Design the cap that closes the rear of a cobot's wrist joint over its circuit board. It comes off for service; 120 a year.

Datum: the joint's axis, and its coupling face as z = 0; angles are from the arm's neck, sizes in mm.
- Housing rim: 76 outside with a 3 wall. It crosses the axis at z = 76.5 and rises by 0.42 per mm toward the neck.
- A foam gasket, 2 thick, lies on the rim and should be squeezed to about 1.3.
- Three standoffs at radius 28, at 60, 180 and 300 degrees, end at z = 88.6. Each has an M3 thread, 4 deep.
- Leads above the board rise to z = 96 at radius 30, between 250 and 275 degrees. They are soft and may touch the cap.
- IP30, indoors, 0 to 45 °C. People touch and bump it, so it needs a smooth outside without sharp edges.

The cap is a dome on a sloping rim, with three deep screw seats. A mould for that shape does not pay at 120 a year, so it is printed in PA12 powder, smoothed and dyed.

The rim runs parallel to the housing's and 1.3 mm from it, which squeezes the gasket by 0.7 mm all round. The standoffs set this gap, so a screw cannot crush the foam further. From the rim the dome closes in a smooth curve to z = 100 on the axis. With a top 2 mm thick, the inside lies close over the leads.

Each screw seat is 3 mm thick and rests on its standoff. An M3 × 6 screw then reaches 3 mm into the 4 mm thread without touching its end. The heads lie in wells of 6.4 mm, below the surface, so nothing stands out where people touch it.

The part in build123d (millimetres):

```python
"""Small cap."""

import math
from types import SimpleNamespace
from build123d import *

FOREARM_OFFSET = 7
WRIST_OFFSET = 133.3
WRIST_2 = 99.7
RIM_SLOPE = 0.42
GASKET_GAP = 1.3
BOARD_T = 1.6
SMALL_CLOCK_D = 3
LITTLE = SimpleNamespace(od=75, seat=71, band=9, band_t=2, bore=64, spigot=8, screw=3, screw_l=8, count=8, pin=SMALL_CLOCK_D, pin_z=3.5)
SMALL = SimpleNamespace(
    name="Small", coupling=LITTLE, od=76, wall=3, front=2.5, axis_z=52, rim_z=76.5, blend=3,
    cap=[(38.5, 84, 0.32), (37.8, 90, 0.22), (36, 95, 0.14), (33, 98.5, 0.09), (28, 100, 0.07)], cap_t=2,
    collar=(68, 1.5), web=(-1.5, 4), pilot=(60, 5.5), rim_bore=52, tube_hub=(18, -6),
    spline=(50, 36.4), spline_z=13, gear_d=70, hat_z=(24, 26), cup=(36, 5), cam=(16, 5.5), cam_grip=0.03,   # the faces of a size 14 hollow strain wave unit
    gear_bc=64, gear_n=8, out_bc=44, out_n=8, screw=3, screw_l=20, thread=9, nose_seal=22, seal_t=3, seal_boss=29,
    bearing=(17, 26, 5), inner_ring=19.9, lip=23, web_z=33, stator=(48, 28), stator_z=(35, 55), magnets=(27, 21),
    shoulder_z=57, plate=(67, 4), plate_flat=25, shaft_bore=14, shaft_end=70.5, tube=(13, 10.4), tube_bearing=(12, 18, 4), tube_ring=13.9,
    hub=(21, 27, 1), hub_z=64, star=(36, 28, 1.5), slip_spring=(0.3, 1.5), clip=(20, 1.2, 2.7), brake_angle=120, brake=(19.5, 31, 10, 8), lead_angle=280,
    encoder=(30, 22, 20), board_z=81, board_d=67, post_r=28, posts=(60, 180, 300), upper_post=6,
    way=(26, 57, 27), wire=1.8, inner_plug=-13.5, outer_plug=17.5, plug_z=2.5, bus_plugs=((-9, 9), (20.5, 9.2)), motor_plug=(-7, -27.5), motor_pins=2.5, lead_flat=31, brake_plug=(-26, 12))
SMALL.neck, LONG_NECK = WRIST_2 - SMALL.axis_z, WRIST_OFFSET - FOREARM_OFFSET - SMALL.axis_z
ON = (Align.CENTER, Align.CENTER, Align.MIN)
CLEAR = {3: 3.4, 4: 4.5, 5: 5.5, 6: 6.6, 8: 9, 10: 11}


def polar(r, angle):
    return r * math.cos(math.radians(angle)), r * math.sin(math.radians(angle))


def rounds(spots, d, z0, z1, mode=Mode.ADD):
    with Locations(*[(x, y, z0) for x, y in spots]):
        Cylinder(d / 2, z1 - z0, align=ON, mode=mode)


def post_spots(s):
    return [polar(s.post_r, a) for a in s.posts]


def slanted_circle(r, z, slope):
    plane = Plane((0, 0, z), x_dir=(1, 0, slope), z_dir=(-slope, 0, 1))
    return Wire([Edge.make_ellipse(r * math.hypot(1, slope), r, plane)])


s = SMALL

rim_z = s.rim_z + GASKET_GAP * math.hypot(1, RIM_SLOPE)
rows = [(s.cap[0][0], rim_z, RIM_SLOPE), *s.cap]
outside = Solid.make_loft([slanted_circle(*row) for row in rows])
inside = Solid.make_loft([slanted_circle(r - s.cap_t - 0.3, z - s.cap_t, slope) for r, z, slope in rows])
seat = s.board_z + BOARD_T + s.upper_post
with BuildPart() as bosses:
    rounds(post_spots(s), 9, seat, s.rim_z + s.od)
with BuildPart() as part:
    add(outside)
    add(inside - bosses.part, mode=Mode.SUBTRACT)
    rounds(post_spots(s), 9, seat, seat + 3)
    rounds(post_spots(s), 6.4, seat + 3, s.rim_z + s.od, Mode.SUBTRACT)
    rounds(post_spots(s), CLEAR[3], seat, seat + 3, Mode.SUBTRACT)

result = part.part
```
